Design the lower deck of a survey drone's body, 120 a year. The upper deck lies 34 mm above; we stock no carbon sheet. Places are x, y in mm from the middle, nose toward −y, mirrored in x.

M3 screws: arm blocks (81.2, ±190.1), (101.3, ±156.7); legs (90, ±122), (108, ±122), with 2.5 dowels at (96, ±122), (102, ±122); posts (72, ±177), (72.5, ±40); payload (42.5, ±19); power board (33, −163.5), (33, −103.5); radar (20, 157); computer (18, −195), 62 wide, front at −203, port 13 x 6.5 at (0, −195). M6 aerials (45, 173). Key holes (35, −86).

Webs 2 thick, with tabs 12 wide: at x 77.5, y 0, ±62, ±122, ±168; at y ±80, ±182, x 20, 58.

Each arm pulls 155 N outward, 31° from x; the payload weighs 0.5 kg. Twist is the enemy.

With a second deck 34 mm above and webs between, this plate is one wall of a box and works in its own plane. I rout it from 2 mm phenolic laminate: about half as heavy as aluminium. Strength is easy, since even a single 7 mm bar would see only 155 / (7 x 2) = 11 MPa. Stiffness is not, and the finished body needs a vibration test.

So I cut three large bays but leave diagonals in them, 7 mm wide, to carry the twist. In the front bay they cross as an X through the power board's four screws, so the screws need no bars of their own. Triangular gussets tie the payload's screws to the side webs. Pads of 11 to 14 mm surround the screws in the bays. The web slots are 14.6 x 2.3 mm with round ends, as a router leaves them, so a square tab of 12 mm still drops in.

CAD program (CadQuery, mm):

```python
"""Lower plate."""

import math
import cadquery as cq

MOTOR_XY = 297  # 840 across the diagonal
ARM_ANGLE = 31  # from the x axis
ARM_LENGTH = 233  # root block's face to the motor axis
CORNERS = [(-1, -1), (1, -1), (1, 1), (-1, 1)]  # the nose is toward -y
SIDES = (-1, 1)
CLEAR = {2: 2.4, 2.5: 2.9, 3: 3.4, 4: 4.5}  # clearance holes
PIN_HOLE = 2.6


def polar(radius, angle):
    return radius * math.cos(math.radians(angle)), radius * math.sin(math.radians(angle))


def four(x, y):
    return [(sx * x, sy * y) for sx, sy in CORNERS]


def flipped(points, sx=-1, sy=1):
    return [(sx * p[0], sy * p[1], *p[2:]) for p in points]


def both_sides(half):
    """A closed outline from its right half."""
    return half + flipped(half)[::-1]


ROOT_X, ROOT_Y = (MOTOR_XY - v for v in polar(ARM_LENGTH, ARM_ANGLE))


def by_root(along, across):
    """A place on the plates, from the face of the root block in the +x, +y corner."""
    a, b = polar(along, ARM_ANGLE), polar(across, ARM_ANGLE + 90)
    return round(ROOT_X + a[0] + b[0], 2), round(ROOT_Y + a[1] + b[1], 2)


BLOCK_SCREW = (-7, 19.5)
PLATE_T = 2
END_POST = (72, 177)
SIDE_POST = (72.5, 40)
WEB_X = 77.5
WEB_END = 183
WEB_TAB = 12
WEB_TABS = (-168, -122, -62, 0, 62, 122, 168)
MID_WEB_Y, END_WEB_Y, CROSS_WEB_TABS = 80, WEB_END - PLATE_T / 2, (-58, -20, 20, 58)  # four cross webs close it to a box from root block to root block
CROSS_WEBS = (-END_WEB_Y, -MID_WEB_Y, MID_WEB_Y, END_WEB_Y)
TRUSS_BAR, TRUSS_PAD, TRUSS_X = 7, 11, 70  # diagonals carry the box's twist across the plates' windows
FRONT_BAY, MID_BAY, REAR_BAY = (-175, -90), (-73, 73), (87, 175)
PLATE_END, NOSE_Y = 186, -203
PLATE_QUARTER = [(82, 80, 20), (114, 110, 6), (114, 134, 10), (*by_root(-1.5, -24), 3), (*by_root(-1.5, 24), 3), (62, PLATE_END, 8)]
EAR_WINDOW = [(83, 129, 3), (105, 129, 3), (83, 168, 3)]
PDB_Y = -133.5
PDB_HOLES = four(33, 30)
AERIAL_AT = (45, 173)
AERIAL_THREAD = (6, 0.75)
RADAR_Y = 157
RADAR_SCREW_X = 20
SKID_X = 196
LEG_Y = 122
LEG_SPLAY = 22
LEG_LENGTH = 251
KNEE_X = SKID_X - polar(LEG_LENGTH, LEG_SPLAY)[1]
BRACKET_SCREWS = (-12, 6)
LEG_DOWELS = (-6, 0)  # they locate the leg block on the lower plate
PACK_Y = (-76, 79)
BAY_PAD_Y = PACK_Y[0] - 7
STRAP = (10, 6, 47)
STRAP_X = 35
CASE = (62, 16, 50)
CASE_FEET = 18
PORT = (13, 6.5)
BAR_X = 42.5
HANGER_Y = 19


def outline(points):
    """A sketch from corners (u, v) or (u, v, radius)."""
    corners = [p[:2] for p in points]
    sketch = cq.Sketch().polygon(corners + corners[:1])
    for p in points:
        if len(p) > 2:
            corner = cq.selectors.NearestToPointSelector((p[0], p[1], 0))
            sketch = sketch.reset().vertices(corner).fillet(p[2])
    return sketch.reset()


def either(half):
    return -half, half


def oblong(x0, x1, y0, y1, r):
    return [(x0, y0, r), (x1, y0, r), (x1, y1, r), (x0, y1, r)]


BLOCK_HOLES = [p for s in SIDES for p in four(*by_root(BLOCK_SCREW[0], s * BLOCK_SCREW[1]))]
LEG_HOLES = [p for x in BRACKET_SCREWS for p in four(round(KNEE_X + x, 2), LEG_Y)]
LEG_DOWEL_HOLES = [p for x in LEG_DOWELS for p in four(round(KNEE_X + x, 2), LEG_Y)]
AERIAL_HOLES = [(s * AERIAL_AT[0], AERIAL_AT[1]) for s in SIDES]
POST_HOLES = four(*END_POST) + four(*SIDE_POST)
HANGER_HOLES = four(BAR_X, HANGER_Y)
PDB_PLACES = [(x, PDB_Y + y) for x, y in PDB_HOLES]
CASE_HOLES = [(s * CASE_FEET, NOSE_Y + CASE[1] / 2) for s in SIDES]
RADAR_HOLES = [(s * RADAR_SCREW_X, RADAR_Y) for s in SIDES]
STRAP_HOLES = [(s * STRAP_X, BAY_PAD_Y - STRAP[1] / 2) for s in SIDES]


def truss(bays, bars, pads, gussets=()):
    """The windows that are left of the bays between the bars, each given once and mirrored in x, and the pads (place, diameter) round the screws."""
    windows = cq.Sketch()
    for low, high in bays:
        windows = windows.push([(0, (low + high) / 2)]).rect(2 * TRUSS_X, high - low).reset()
    for (x0, y0), (x1, y1), width in bars + [(*flipped(bar[:2]), bar[2]) for bar in bars]:
        length = math.hypot(x1 - x0, y1 - y0)
        angle = math.degrees(math.atan2(y1 - y0, x1 - x0))
        windows = windows.push([((x0 + x1) / 2, (y0 + y1) / 2)]).slot(length, width, angle, mode="s").reset()
    for corners in gussets:
        windows = windows.polygon(corners + corners[:1], mode="s").reset()
    for place, d in pads:
        windows = windows.push([place]).circle(d / 2, mode="s").reset()
    return windows.clean().reset().vertices().fillet(2).reset()


REAR_DIAGONAL = ((WEB_X, MID_WEB_Y), (0, END_WEB_Y + 2), TRUSS_BAR)
POST_PADS = [(place, TRUSS_PAD + 3) for place in POST_HOLES]


def main_plate(nose, bays, windows, screws, others):
    edge = both_sides(nose + flipped(PLATE_QUARTER, 1, -1)[::-1] + PLATE_QUARTER)
    plate = cq.Workplane("XY").placeSketch(outline(edge)).extrude(PLATE_T)
    plate = plate.cut(cq.Workplane("XY").placeSketch(bays).extrude(PLATE_T))
    for window in windows + [flipped(EAR_WINDOW, *corner) for corner in CORNERS]:
        plate = plate.cut(cq.Workplane("XY").placeSketch(outline(window)).extrude(PLATE_T))
    web_slots = (
        cq.Workplane("XY")
        .pushPoints([(s * WEB_X, y) for s in SIDES for y in WEB_TABS])
        .slot2D(WEB_TAB + 2.6, PLATE_T + 0.3, 90)
        .extrude(PLATE_T)
    )
    cross_web_slots = (
        cq.Workplane("XY")
        .pushPoints([(x, y) for y in CROSS_WEBS for x in CROSS_WEB_TABS])
        .slot2D(WEB_TAB + 2.6, PLATE_T + 0.3)
        .extrude(PLATE_T)
    )
    plate = plate.cut(web_slots).cut(cross_web_slots)
    for places, d in [(BLOCK_HOLES + LEG_HOLES + POST_HOLES + screws, CLEAR[3])] + others:
        plate = plate.cut(cq.Workplane("XY").pushPoints(places).circle(d / 2).extrude(PLATE_T))
    return plate


nose = [(CASE[0] / 2, NOSE_Y, 3), (CASE[0] / 2, -PLATE_END, 3)]
x, y = (1.7 * v for v in PDB_HOLES[2])
bars = [((x, PDB_Y - y), (-x, PDB_Y + y), TRUSS_BAR), REAR_DIAGONAL]
bars += [((WEB_X, 0), (-TRUSS_X, s * MID_WEB_Y), TRUSS_BAR) for s in SIDES]
pads = [(place, TRUSS_PAD) for place in PDB_PLACES + HANGER_HOLES + RADAR_HOLES] + [(place, TRUSS_PAD + 3) for place in AERIAL_HOLES] + POST_PADS
gussets = [[(s * BAR_X, -HANGER_Y), (s * WEB_X, 0), (s * BAR_X, HANGER_Y)] for s in SIDES]  # they carry the payload
port = oblong(*either(PORT[0] / 2 + 0.5), NOSE_Y + 4, NOSE_Y + 12, 2)
others = [(LEG_DOWEL_HOLES, PIN_HOLE), (AERIAL_HOLES, AERIAL_THREAD[0] + 0.2)]

result = main_plate(nose, truss((FRONT_BAY, MID_BAY, REAR_BAY), bars, pads, gussets), [port], HANGER_HOLES + PDB_PLACES + CASE_HOLES + RADAR_HOLES + STRAP_HOLES, others)
```
